One of the wrist motors on our robot has to drive a wheel that lies well beyond the end of its shaft. Design the gear that bridges the distance, measured from the motor's flange.

The shaft is 22 mm thick, from a shoulder at 8 mm to its end at 50 mm. Its 6 × 6 × 28 mm key is sunk 3.5 mm, and the end has an M6 thread for a screw with a washer 29 mm across. The driven wheel has 68 teeth of module 2, lies from 93 to 109 mm, and its axis is 96 mm away. On that same axis another wheel, 140 mm across and also with 68 teeth of module 2, turns between 65 and 81 mm and must not be touched in running. The gear enters through a 64 mm hole, with both wheels already in place.

Peak torque is 16.3 N m, top speed 4,500 rpm, in grease, with little backlash. 1,000 a year.

The centre distance gives 2 × 96 / 2 − 68 = 28 teeth. They are 60 mm over the tips and pass the 64 mm hole. They would foul the 140 mm wheel, whose rim comes within 26 mm of this axis, so they stand only at the far end, from 92 to 110 mm. On the way in they slide through that wheel's gaps, which fit them; each wheel is turned a little to let them enter.

A slim 42 mm hub carries them past that wheel with 5 mm to spare. Its bore fits the shaft up to 51 mm and then opens to 31 mm. The 29 mm washer and its screw go in there and clamp the gear against the shaft's shoulder.

The overhang costs the gear little. A tooth load of 620 N at 50 mm makes 31 N m, about 6 MPa in the 42/31 mm tube. The motor's shaft bears more: at its shoulder, 93 mm from the middle of the teeth, the same load makes 58 N m, about 55 MPa in 22 mm, which steel carries easily. The motor's bearings must also be rated for 620 N at 101 mm from the flange; check this with the motor's maker before the gear is made.

The gear is 16MnCr5, hobbed, case hardened and ground, with 0.05 mm taken off each tooth for backlash.

CAD program (CadQuery, mm):

```python
"""J4 pinion."""

import math
import cadquery as cq


def polar(radius, angle):
    return radius * math.cos(math.radians(angle)), radius * math.sin(math.radians(angle))


KEY_WIDTH, KEY_HEIGHT, KEY_SEAT = 6, 6, 3.5  # DIN 6885; seat: its depth in the shaft
MOTOR_SHAFT, MOTOR_REACH = 22, 50
SHAFT_SHOULDER = 8  # from a motor's flange to the shoulder of its shaft
MOTOR_FACE = 190
WRIST_MODULE, WRIST_TEETH = 2, 28
SPUR_BACKLASH = 0.05
GEAR_AT, GEAR_WIDTH = 283, 16


def half_tooth(module, teeth, radius, backlash):
    """Half the angle of an involute tooth at that radius, in degrees."""
    pressure, pitch_r = math.radians(20), module * teeth / 2
    here = math.acos(min(pitch_r * math.cos(pressure) / radius, 1))
    return math.degrees((math.pi * module / 2 - backlash) / (2 * pitch_r) + math.tan(pressure) - pressure - math.tan(here) + here)


def tooth_gaps(module, teeth, ends, backlash=0.1):
    """The gaps of a spur gear, to be cut; a tooth stands on +x."""
    pitch_r, half = module * teeth / 2, 180 / teeth
    tip, middle, foot = [(r, half_tooth(module, teeth, r, backlash)) for r in (pitch_r + f * module for f in (1.2, 0.1, -0.8))]
    root = (pitch_r - 1.25 * module, half - math.degrees(0.33 * module / pitch_r))
    gaps = cq.Workplane("XY", origin=(0, 0, ends[0])).circle(pitch_r + 2 * module).moveTo(*polar(*tip))
    for k in range(teeth):
        here, following = 2 * half * k, 2 * half * (k + 1)
        falling = [polar(r, here + a) for r, a in (middle, foot, root)]
        rising = [polar(r, following - a) for r, a in (root, foot, middle, tip)]
        gaps = (
            gaps.threePointArc(falling[0], falling[1])
            .lineTo(*falling[2])
            .lineTo(*rising[0])
            .lineTo(*rising[1])
            .threePointArc(rising[2], rising[3])
            .lineTo(*polar(tip[0], following + tip[1]))
        )
    return gaps.close().extrude(ends[1] - ends[0])


seat, start = MOTOR_REACH + 1, GEAR_AT - MOTOR_FACE - 1
end = max(start + GEAR_WIDTH + 2, seat)
hub_r, tip_r = 42 / 2, WRIST_MODULE * (WRIST_TEETH + 2) / 2
bore_r, relief_r = MOTOR_SHAFT / 2, 31 / 2
edge = 0.5

# a round body about z; square outside corners are chamfered
section = [
    (bore_r + edge, SHAFT_SHOULDER),
    (hub_r - edge, SHAFT_SHOULDER),
    (hub_r, SHAFT_SHOULDER + edge),
    (hub_r, start),
    (tip_r - edge, start),
    (tip_r, start + edge),
    (tip_r, end - edge),
    (tip_r - edge, end),
    (relief_r + edge, end),
    (relief_r, end - edge),
    (relief_r, seat),
    (bore_r + edge, seat),
    (bore_r, seat - edge),
    (bore_r, SHAFT_SHOULDER + edge),
]
pinion = cq.Workplane("YZ").polyline(section).close().revolve(360, (0, 0), (0, 1))

# keyway
top = bore_r - KEY_SEAT + KEY_HEIGHT + 0.3
keyway = (
    cq.Workplane("XY", origin=(0, 0, SHAFT_SHOULDER))
    .center(top / 2, 0)
    .rect(top, KEY_WIDTH)
    .extrude(seat - SHAFT_SHOULDER)
)
pinion = pinion.cut(keyway)

pinion = pinion.cut(tooth_gaps(WRIST_MODULE, WRIST_TEETH, (start, end), SPUR_BACKLASH))

result = pinion
```
